A telescopic camera arm has a tube whose open front end wants to spread. The next tube slides in it on ball blocks, which press on its side walls just behind the mouth. Please design a frame that holds the walls together.

The tube is 138 wide and 167 high outside. Each wall has two M6 threads, 10 behind the front end, 22 and 144 above the underside. Each block pulls down with up to 1.2 kN, about 25 inside its wall. A drive belt runs along the middle under the floor, 13 below the underside, and must stay free. The next larger tube's mouth is 70 behind this one and can come 35 nearer. A cable clip will share the upper left screw. Fifteen a year.

A closed ring would be stiffest, but the belt under the floor rules it out. So the frame is a U that lies over the roof, with legs down both sides to the level of the underside.

It is laser-cut from 20 mm 6061 plate. At 20 long it leaves 15 to the larger tube when that comes closest. The legs and the bar across the roof are 20 wide as well. Each block bends its leg by 1.2 kN × 25 mm = 30 N m. At a screw hole the leg's modulus is (20 − 6.6) × 20² / 6 = 893 mm³, so the stress is about 34 MPa.

The inside is 138.6 wide, 0.3 clear at each wall, so it slips over the tube before the screws draw the walls to it. The four 6.6 holes are drilled from the sides. The outer corners are rounded, 15 above and 8 at the legs' ends.

The model, in CadQuery:

```python
"""Second mouth frame. y points up, with the tube's underside at -112 and its roof at 55; z runs rearward from the tube's front end."""

import cadquery as cq

HALF, KEEL, ROOF = 69, -112, 55
CLEAR = 6.6  # clearance holes, ISO 273
MOUTH = 20
MOUTH_PLAY = 0.3
MOUTH_SCREWS_Z = (-90, 32)

x = HALF + MOUTH_PLAY

frame = (
    cq.Workplane("XY")
    .polyline([
        (-x, KEEL), (-x, ROOF), (x, ROOF), (x, KEEL),
        (x + MOUTH, KEEL), (x + MOUTH, ROOF + MOUTH),
        (-x - MOUTH, ROOF + MOUTH), (-x - MOUTH, KEEL),
    ])
    .close()
    .extrude(MOUTH)
)
frame = frame.edges("|Z").edges("<X or >X").edges("<Y").fillet(8)
frame = frame.edges("|Z").edges(">Y").fillet(15)

screws = (
    cq.Workplane("YZ", origin=(-x - MOUTH, 0, MOUTH / 2))
    .pushPoints([(z, 0) for z in MOUTH_SCREWS_Z])
    .circle(CLEAR / 2)
    .extrude(2 * (x + MOUTH))
)

result = frame.cut(screws)
```
